- First link of a SCARA robot, between shoulder and elbow reducers, 550 mm apart.
- Datum: shoulder axis; z = 0 on the shoulder reducer's output face, which looks up.
- Shoulder output: Ø170, enters 4 mm; twelve M10 on Ø130.
- Elbow output: face at z = 120, looking down; Ø140, enters 11 mm; eight M10 on Ø100.
- On each output face a Ø8 dowel stands 10 mm out, 32 mm from the axis and, by angle, midway between two of the M10: at the shoulder away from the elbow, at the elbow towards the shoulder. The face's middle is open to the grease, inside a Ø28 O-ring, and needs an M8 vent with a plug.
- Stop pin: Ø28, 30 mm root, M10, hanging 129 mm out; takes 10.3 kN, 37 mm below the link's underside.
- Ø12 gauge pins pass vertically: 126 mm from the shoulder, 22° off the link's line, to the right looking from the shoulder to the elbow; 104 mm from the elbow, towards the shoulder.
- Covers: Ø208 on top, six M4 on Ø190; Ø180 × 3 below the elbow, six M4 on Ø162.
- M10 eyebolt on top, 130 mm out.
- Room: z = -6 to 133. A fixed Ø50 collar stands 178 mm behind the shoulder; the link swings 143° each way.
- Loads: 1,440 N m tilting, 1,245 N m turning. 200 yearly.

Stiffness decides here. A closed box 135 mm high and 150 mm wide, with 11 mm walls, sees only about 7 MPa from the 1,440 N m in its beam. At the end of the swing this width passes the fixed collar by about 8 mm.

At 200 a year I sand-cast it in A356 round one core, heat-treat it to T6, then machine both faces. The core is held through two openings, Ø170 above the shoulder and Ø140 below the elbow. The same openings later let the M10 screws in. The mould parts 58 mm above the underside; the walls draw in by 1° above that line and by 7° below it.

Behind each reducer the wall is 21 mm thick under the screws, with spot faces for hardened washers. The stop pin sits 30 mm deep in a boss, so its root takes the blow and not its screw. The blow presses the mouth of the seat with about 140 MPa. That is why the casting needs T6, which yields at 165 MPa; as cast, A356 yields at about 80 MPa and the seat would give. Reamed holes through both walls guide the gauge pins.

The model, in build123d:

```python
"""Inner arm. Its origin is on the shoulder axis at the arm's underside, 4 mm below the brief's z = 0; the elbow lies towards -X."""

import math
from functools import cache
from typing import NamedTuple
from build123d import *

INNER_LINK = 550
ELBOW_X = -INNER_LINK
INNER_H = 135
DRAFT, CORE_FILLET = 1, 3
MASTER_D = 12
SHOULDER_MASTER, ELBOW_MASTER = (126, 158), (104, 0)  # radius, and angle from +X
PIN_D = 28
SHOULDER_PIN_R = 129
PIN_ROOT, PIN_BOSS = 30, (52, 48)  # the boss's diameter and height
SHOULDER_CARRIER_D, SHOULDER_CARRIER_CIRCLE, SHOULDER_SINK = 170, 130, 4
ELBOW_CARRIER_D, ELBOW_CARRIER_CIRCLE, ELBOW_SINK = 140, 100, 11
SHOULDER_R, ELBOW_R, BEAM_W, BEAM_BLEND = 116, 106, 150, 20
CREASE, BELLY_TAPER, TOP_ROUND, BELLY_ROUND = 58, 7, 6, 4
ARM_WALL, SEAT_T = 11, 21
CAP_T = 3
SHOULDER_OPENING, SHOULDER_CAP_CIRCLE = 170, 190
ELBOW_CAP_D, ELBOW_OPENING, ELBOW_CAP_CIRCLE = 180, 140, 162
EYE_X, EYE_BOSS = -130, (30, 30)  # an M10 eyebolt here and one on the next link straddle the folded robot's centre of mass
PITCH = {3: 0.5, 4: 0.7, 5: 0.8, 6: 1, 8: 1.25, 10: 1.5}
TAP_DRILL = {3: 2.5, 4: 3.3, 5: 4.2, 6: 5, 8: 6.8, 10: 8.5}
CLEARANCE = {3: 3.4, 4: 4.5, 5: 5.5, 6: 6.6, 8: 9, 10: 11}
COUNTERBORE = {4: 8, 5: 10, 6: 11, 8: 14, 10: 18}
COUNTERSINK = 2.24  # ISO 10642: head over thread
DRILL_POINT, LEAD_IN = 140, 0.5
RING_LEAD, RING_LEAD_ANGLE = 2, 20  # ISO 3601-2: the lead-in of a bore that an O-ring enters
DOWEL_D = 8
UP = (0, 0, 1)
DOWN = (0, 0, -1)
FRONT = (-1, 0, 0)
ON_BASE = (Align.CENTER, Align.CENTER, Align.MIN)


class Holes(NamedTuple):
    """Like holes that start at spots on a face that looks along out.

    kind: plain, drilled (blind, ending in the drill's point), screw (clearance for thread d, counterbored by sink), countersunk, tap, ream,
    seat (a flat-bottomed H7 bore with a lead-in) or recess (a flat-bottomed bore that fits nothing). A sealed seat takes an O-ring.
    """
    kind: str
    spots: list
    out: tuple
    d: float
    depth: float
    through: bool = False
    sink: float = 0
    fine: float = 0
    sealed: bool = False

    @property
    def pitch(self):
        return self.fine or PITCH[self.d]

    @property
    def drill_d(self):
        if self.kind == "tap":
            return self.d - self.fine if self.fine else TAP_DRILL[self.d]
        if self.kind == "ream":
            return self.d - 0.2
        return CLEARANCE[self.d] if self.kind in ("screw", "countersunk") else self.d

    @property
    def drill_depth(self):
        return self.depth + 3 * self.pitch if self.kind == "tap" and not self.through else self.depth

    def section(self):
        """Radius and depth of each corner, from the mouth down."""
        r, core = self.d / 2, self.drill_d / 2
        if self.kind == "countersunk":
            rim = COUNTERSINK * r + 0.05
            return [(rim, 0), (core, rim - core), (core, self.depth), (0, self.depth)]
        if self.kind == "screw":
            wide = COUNTERBORE[self.d] / 2 if self.sink else core
            return [(wide, 0), *([(wide, self.sink), (core, self.sink)] if self.sink else []), (core, self.depth), (0, self.depth)]
        mouth = [(r + LEAD_IN, 0), (r, LEAD_IN)] if self.kind in ("seat", "ream") else [(r, 0)]
        if self.sealed:
            mouth = [(r + RING_LEAD * math.tan(math.radians(RING_LEAD_ANGLE)), 0), (r, RING_LEAD)]
        if self.through or self.kind in ("seat", "recess", "plain"):
            return [*mouth, (r, self.depth), (0, self.depth)]
        point = core / math.tan(math.radians(DRILL_POINT / 2))
        step = [(core, self.depth)] if core < r else []
        run_out = [(core, self.drill_depth)] if self.kind == "tap" else []
        return [*mouth, (r, self.depth), *step, *run_out, (0, self.drill_depth + point)]

    def places(self, raised=0):
        """Where a screw's head bears in each hole."""
        return [Location(Plane(Vector(p) + Vector(self.out) * (raised - self.sink), z_dir=self.out)) for p in self.spots]

    def threads(self):
        return [{"male": False, "d": self.d, "pitch": self.pitch, "from": list(p), "to": list(Vector(p) - Vector(self.out) * self.depth)} for p in self.spots]


def ring(count, circle, z, x=0, y=0, start=0):
    angles = [math.radians(start + 360 * k / count) for k in range(count)]
    return [(x + circle / 2 * math.cos(a), y + circle / 2 * math.sin(a), z) for a in angles]


def level(spots, z, dx=0):
    """The same spots at another height, moved along X."""
    return [(x + dx, y, z) for x, y, _ in spots]


def half_section(points):
    with BuildSketch(Plane.XZ) as sketch:
        with BuildLine():
            Polyline(*points, close=True)
        make_face()
    return sketch.sketch


def drill(*sets):
    """Cuts holes out of the part being built."""
    for holes in sets:
        corners = [(r, -depth) for r, depth in holes.section()]
        clear = 0.5 if holes.kind != "recess" else 0
        mouth = [(0, clear), (corners[0][0], clear)] if clear else [(0, 0)]
        tool = Solid.revolve(half_section(mouth + corners).face(), 360, Axis.Z)
        add([tool.moved(Location(Plane(p, z_dir=holes.out))) for p in holes.spots], mode=Mode.SUBTRACT)


def rod(d, z0, z1, x=0, y=0, mode=Mode.ADD):
    """Adds an upright cylinder to the part being built, or takes it away."""
    with Locations((x, y, z0)):
        Cylinder(d / 2, z1 - z0, align=ON_BASE, mode=mode)


def edges_at(builder, z):
    """The edges that lie level at a height."""
    return builder.edges().filter_by_position(Axis.Z, z - 0.01, z + 0.01).filter_by(Plane.XY)


def master_spot(master, z, x=0, further=0):
    """Where the gauge pin stands, about an axis at x."""
    radius, angle = master
    return ring(1, 2 * (radius + further), z, x, start=angle)[0]


def pin_holes(radius):
    """A stop pin's seat in an arm's underside, and the thread above it."""
    return (Holes("seat", [(-radius, 0, 0)], DOWN, PIN_D, PIN_ROOT),
            Holes("tap", [(-radius, 0, PIN_ROOT)], DOWN, 10, PIN_BOSS[1] - PIN_ROOT, True))


SPOT_FACE, CARRIER_DOWEL_R = 2, 32
CARRIER_WASHER = (10.5, 20, 2)  # hardened, 300 HV: it spreads a screw's preload on the casting
SPOT_FACE_D = CARRIER_WASHER[1] + 2
INDEX_HOLE_D = DOWEL_D + 0.2  # the pilot centres a reducer's output, its dowel only clocks it
SHOULDER_FLOOR, ELBOW_CEILING = SHOULDER_SINK + SEAT_T + SPOT_FACE, INNER_H - ELBOW_SINK - SEAT_T - SPOT_FACE
SHOULDER_SEAT = Holes("seat", [(0, 0, 0)], DOWN, SHOULDER_CARRIER_D, SHOULDER_SINK)
SHOULDER_SPOT_FACES = Holes("recess", ring(12, SHOULDER_CARRIER_CIRCLE, SHOULDER_FLOOR, start=15), UP, SPOT_FACE_D, SPOT_FACE)
SHOULDER_BOLTS = Holes("screw", level(SHOULDER_SPOT_FACES.spots, SHOULDER_FLOOR - SPOT_FACE), UP, 10, SEAT_T, True)
SHOULDER_DOWEL = Holes("drilled", [(CARRIER_DOWEL_R, 0, SHOULDER_SINK)], DOWN, INDEX_HOLE_D, 12)
SHOULDER_VENT = Holes("tap", [(0, 0, SHOULDER_SINK)], DOWN, 8, SEAT_T + SPOT_FACE, True)
SHOULDER_PIN_SEAT, SHOULDER_PIN_TAP = pin_holes(SHOULDER_PIN_R)
ARM_EYE_TAP = Holes("tap", [(EYE_X, 0, INNER_H)], UP, 10, 19)
SHOULDER_CAP_TAPS = Holes("tap", ring(6, SHOULDER_CAP_CIRCLE, INNER_H, start=30), UP, 4, ARM_WALL, True)
ELBOW_SEAT = Holes("seat", [(ELBOW_X, 0, INNER_H)], UP, ELBOW_CARRIER_D, ELBOW_SINK)
ELBOW_SPOT_FACES = Holes("recess", ring(8, ELBOW_CARRIER_CIRCLE, ELBOW_CEILING, ELBOW_X, start=22.5), DOWN, SPOT_FACE_D, SPOT_FACE)
ELBOW_BOLTS = Holes("screw", level(ELBOW_SPOT_FACES.spots, ELBOW_CEILING + SPOT_FACE), DOWN, 10, SEAT_T, True)
ELBOW_DOWEL = Holes("drilled", [(ELBOW_X + CARRIER_DOWEL_R, 0, INNER_H - ELBOW_SINK)], UP, INDEX_HOLE_D, 12)
ELBOW_VENT = Holes("tap", [(ELBOW_X, 0, INNER_H - ELBOW_SINK)], UP, 8, SEAT_T + SPOT_FACE, True)
ELBOW_CAP_REBATE = Holes("recess", [(ELBOW_X, 0, 0)], DOWN, ELBOW_CAP_D + 1, CAP_T)
ELBOW_CAP_TAPS = Holes("tap", ring(6, ELBOW_CAP_CIRCLE, CAP_T, ELBOW_X, start=30), DOWN, 4, ARM_WALL - CAP_T, True)
MASTER_GUIDES = [Holes("ream", [master_spot(SHOULDER_MASTER, INNER_H)], UP, MASTER_D, INNER_H, True),
                 Holes("ream", [master_spot(ELBOW_MASTER, 0, ELBOW_X)], DOWN, MASTER_D, INNER_H, True)]


def inner_arm_plan(inset):
    with BuildSketch(Plane.XY.offset(CREASE)) as plan:
        Circle(SHOULDER_R - inset)
        with Locations((ELBOW_X, 0)):
            Circle(ELBOW_R - inset)
        Rectangle(INNER_LINK, BEAM_W - 2 * inset, align=(Align.MAX, Align.CENTER))
        fillet([v for v in plan.vertices() if abs(v.Y) > 1], BEAM_BLEND + inset)
    return plan.sketch


@cache
def inner_arm_body(inset=0):
    """The beam with its two bosses. It parts at the crease, and tapers from there to the belly."""
    with BuildPart() as body:
        extrude(inner_arm_plan(inset), INNER_H - inset - CREASE, dir=UP, taper=DRAFT)
        extrude(inner_arm_plan(inset), CREASE - inset, dir=DOWN, taper=BELLY_TAPER)
        fillet(body.faces().sort_by(Axis.Z)[-1].edges(), TOP_ROUND)
        fillet(body.faces().sort_by(Axis.Z)[0].edges(), BELLY_ROUND)
    return body.part


def seat_pad(face, radius, thickness):
    """The thick wall behind a reducer's seat, which runs out in a slope."""
    with BuildPart() as pad:
        with Locations(face):
            Cone(radius + thickness, radius, thickness, align=(Align.CENTER, Align.CENTER, Align.MAX))
        fillet(edges_at(pad, face.origin.Z), 2 * CORE_FILLET)
    return pad.part


@cache
def inner_arm_room(past=1):
    # The cored room, open above the shoulder and below the elbow
    with BuildPart() as room:
        add(inner_arm_body(ARM_WALL))
        for pad in (seat_pad(Plane.XY.offset(SHOULDER_FLOOR), SHOULDER_PIN_R + 33, SHOULDER_FLOOR),
                    seat_pad(Plane((ELBOW_X, 0, ELBOW_CEILING), x_dir=FRONT, z_dir=DOWN), ELBOW_R + 5, INNER_H - ELBOW_CEILING)):
            add(pad, mode=Mode.SUBTRACT)
            fillet(room.edges(Select.NEW), CORE_FILLET)
        rod(PIN_BOSS[0], 0, PIN_BOSS[1], -SHOULDER_PIN_R, mode=Mode.SUBTRACT)
        fillet(room.edges(Select.NEW) + edges_at(room, PIN_BOSS[1]), CORE_FILLET)
        rod(EYE_BOSS[0], INNER_H - EYE_BOSS[1], INNER_H, EYE_X, mode=Mode.SUBTRACT)
        fillet(room.edges(Select.NEW) + edges_at(room, INNER_H - EYE_BOSS[1]), CORE_FILLET)
        rod(SHOULDER_OPENING, CREASE, INNER_H + past)
        rod(ELBOW_OPENING, -past, CREASE, ELBOW_X)
    return room.part


with BuildPart() as part:
    add(inner_arm_body())
    add(inner_arm_room(), mode=Mode.SUBTRACT)
    drill(SHOULDER_SEAT, SHOULDER_SPOT_FACES, SHOULDER_BOLTS, SHOULDER_DOWEL, SHOULDER_VENT, SHOULDER_CAP_TAPS)
    drill(SHOULDER_PIN_SEAT, SHOULDER_PIN_TAP, ARM_EYE_TAP, *MASTER_GUIDES)
    drill(ELBOW_SEAT, ELBOW_SPOT_FACES, ELBOW_BOLTS, ELBOW_DOWEL, ELBOW_VENT, ELBOW_CAP_REBATE, ELBOW_CAP_TAPS)

result = part.part
```
